Two 6 mm steady rods guide the wide crossbar of a syringe pump. One of these blocks holds their upper ends and an identical one their lower ends, so 600 are needed a year.

Datum: the front plate's face and the middle of the line through the block's two M4 screws. Those screws go through the plate into threads at ±20.5 mm along the line. The rods stand at ±41.6 mm, 6 mm ahead of the plate. Their ends are 5.5 mm from the line and tapped M3, 6 mm deep.

The main guides lead the carriage, so the rods must be movable by about half a millimetre in any direction and then locked. A sheet panel lies 12.3 mm ahead of the plate, with M3 screws at ±58 mm; the block carries it. Away from the rods there is 6 mm of room from the line. Along the line, 170 mm is free.

Rods fixed in tight holes would fight the main guides, so the block gives them a flat face to sit on and lets them shift before they are clamped. Each rod's M3 screw passes through a 4 mm hole, which allows 0.5 mm each way. Its head sits in a 6.5 mm counterbore, 3.4 mm deep, with the same freedom.

The block is a milled bar of aluminium 6061-T6, 128 × 11 × 12.3 mm, anodised black. The 12.3 mm spans plate to panel, so the panel rests directly on it. The 11 mm puts the seating face at the rods' ends. A length of 128 mm leaves 6 mm beyond each panel screw.

The two M4 heads are sunk 4.4 mm from the front, so that they stay below the panel. The panel's M3 threads run right through. All holes are square to a face, and the same piece serves at top and bottom when turned round.

The model, in build123d:

```python
"""Rod block. Carries the slotted panel, and the steady rods by screws in wide holes, so that they can be set to the carriage; z = 0 is its front, and the rods meet it at -y."""

from build123d import *

CLEARANCE = {2: 2.2, 3: 3.4, 4: 4.5}
COUNTERBORE = {3: (6, 3.4), 4: (8, 4.4)}  # diameter, depth
WIDE_HOLE, WIDE_COUNTERBORE = 4, 6.5  # diameters for the rods' M3 screws, with room to set the rods
CHANNEL_PITCH = 20.8
PANEL_X = -13.5
PANEL_T = 1.2
PANEL_SCREW_Y = (-58, 58)
ROD_X = -6
ROD_Y = (-2 * CHANNEL_PITCH, 2 * CHANNEL_PITCH)
ROD_BLOCK_L = 128
ROD_BLOCK_H = 11
ROD_BLOCK_SCREW_Y = (-20.5, 20.5)
ROD_BLOCK_T = -PANEL_X - PANEL_T
UP = (Align.CENTER, Align.CENTER, Align.MIN)
DOWN = (Align.CENTER, Align.CENTER, Align.MAX)


def entering(points, way):
    """Places for holes that are drilled at these points along a direction."""
    return [Plane(origin=p, z_dir=-Vector(way)).location for p in points]


def drilled(points, way, d, depth):
    with Locations(*entering(points, way)):
        Cylinder(d / 2, depth, align=DOWN, mode=Mode.SUBTRACT)


def counterbored(points, way, thread, depth):
    drilled(points, way, CLEARANCE[thread], depth)
    drilled(points, way, *COUNTERBORE[thread])


Y = Vector(0, 1, 0)
Z = Vector(0, 0, 1)

with BuildPart() as block:
    Box(ROD_BLOCK_L, ROD_BLOCK_H, ROD_BLOCK_T, align=UP)
    counterbored([(y, 0) for y in ROD_BLOCK_SCREW_Y], Z, 4, ROD_BLOCK_T)
    drilled([(y, 0) for y in PANEL_SCREW_Y], Z, 3, ROD_BLOCK_T)  # M3
    for d, depth in ((WIDE_HOLE, ROD_BLOCK_H), (WIDE_COUNTERBORE, COUNTERBORE[3][1])):
        drilled([(y, ROD_BLOCK_H / 2, ROD_BLOCK_T + ROD_X) for y in ROD_Y], -Y, d, depth)

result = block.part
```
